- Fixes a probe's search tube to a rotary table that turns it about the vertical.
- The tube is polished stainless, 32 mm outside with a 3 mm wall, and passes right through.
- Table top (the datum): 76 mm diameter, with a 34 mm bore and a centring recess of 42 mm, 3 mm deep. Its three M4 threads lie on a 54 mm circle at 120°, 180° and 240°.
- The tube has a 5.1 mm hole at 90°, 11 mm above the table. It must always return to the same height and angle.
- A cable grommet in the tube begins 23.5 mm above the table and must stay free.
- Torque up to 40 N m; the hanging weight is about 60 N.
- Damp air above water.
- One per machine, 20 a year.

The tube must come out for service and go back exactly, without marks on its polish. A slit ring drawn together by one M5 screw grips it all round, and a 5 mm dowel through the wall sets height and angle. If the clamp slipped, the dowel alone would take 40 N m/16 mm = 2.5 kN, which is 127 MPa in shear. The tube comes out only once the dowel is drawn, so the hub's hole is reamed to 5.02 mm, in which a standard m6 dowel slides with about 0.01 mm of play. The usual 4.98 mm would be 0.02 to 0.03 mm too tight, a press fit that would have to be forced at every service. The hole is plugged during anodising, whose film would narrow it by 0.01 to 0.02 mm and take up the play. The dowel is 28 mm long and is pushed in until 6.5 mm stands out: enough to grip, with its tip still inside the tube's wall. A dab of grease keeps it there.

A spigot of 41.96 mm, 2 mm long, centres the hub in the table's recess. The three table screws all lie on the half away from the slit, so the jaws stay free to close.

The body is 70 mm across, which gives room for the clamp screw beside the bore. Its 22 mm height ends just below the grommet.

It is 6061, milled and bored in two set-ups, with the 2 mm slit cut from the side and the cross holes made in a jig. Dark anodising protects it.

CAD program (CadQuery, mm):

```python
"""Tube hub."""

import math
import cadquery as cq

PITCH = {5: 0.8}
CLEAR = {4: 4.5, 5: 5.5}
COUNTERBORE = {5: 9.5}
SPIGOT_L = 2
SPIGOT_PLAY = 0.04
SLIDING_HOLE = 5.02  # a 5 mm m6 dowel slides in it; plugged during anodising
LEAD_IN = 0.5
HUB_D, HUB_H = 70, 22
HUB_PCD, HUB_ANGLES = 54, (120, 180, 240)
HUB_SCREW_X, HUB_SEAT = 25, 12
HUB_SPIGOT = 42
SLIT = 2
TUBE_D = 32

HUB_SCREWS = [(HUB_PCD / 2 * math.cos(math.radians(a)), HUB_PCD / 2 * math.sin(math.radians(a))) for a in HUB_ANGLES]

hub = (
    cq.Workplane("XY")
    .circle(HUB_D / 2)
    .extrude(HUB_H)
    .faces("<Z")
    .workplane()
    .circle((HUB_SPIGOT - SPIGOT_PLAY) / 2)
    .extrude(SPIGOT_L)  # centres it on the rotary table
    .faces("<Z")
    .workplane()
    .cskHole(TUBE_D, TUBE_D + 2 * LEAD_IN, 90)
)

# A slit ring that one M5 screw draws onto the search tube
slit = cq.Workplane("XY", origin=(0, 0, -SPIGOT_L)).box(
    HUB_D / 2, SLIT, HUB_H + SPIGOT_L, centered=(False, True, False)
)
hub = (
    hub.cut(slit)
    .copyWorkplane(cq.Workplane("XZ", origin=(HUB_SCREW_X, -HUB_D / 2, HUB_H / 2)))
    .cboreHole(CLEAR[5], COUNTERBORE[5], HUB_D / 2 - HUB_SEAT, depth=HUB_D / 2)
)

# A blind thread's core hole goes three pitches deeper.
thread_start = cq.Workplane("XZ", origin=(HUB_SCREW_X, SLIT / 2, HUB_H / 2))
hub = hub.copyWorkplane(thread_start).hole(5, 14)
hub = hub.copyWorkplane(thread_start).hole(5 - PITCH[5], 14 + 3 * PITCH[5])

# a pin sets the tube's height and its zero, and is drawn to free the tube
hub = hub.copyWorkplane(cq.Workplane("ZX", origin=(0, HUB_D / 2, HUB_H / 2))).cskHole(
    SLIDING_HOLE, SLIDING_HOLE + 2 * LEAD_IN, 90, depth=(HUB_D - TUBE_D) / 2 + 1
)

# Clearance holes for cap screws
hub = hub.copyWorkplane(cq.Workplane("XY", origin=(0, 0, HUB_H))).pushPoints(HUB_SCREWS).hole(CLEAR[4])

result = hub
```
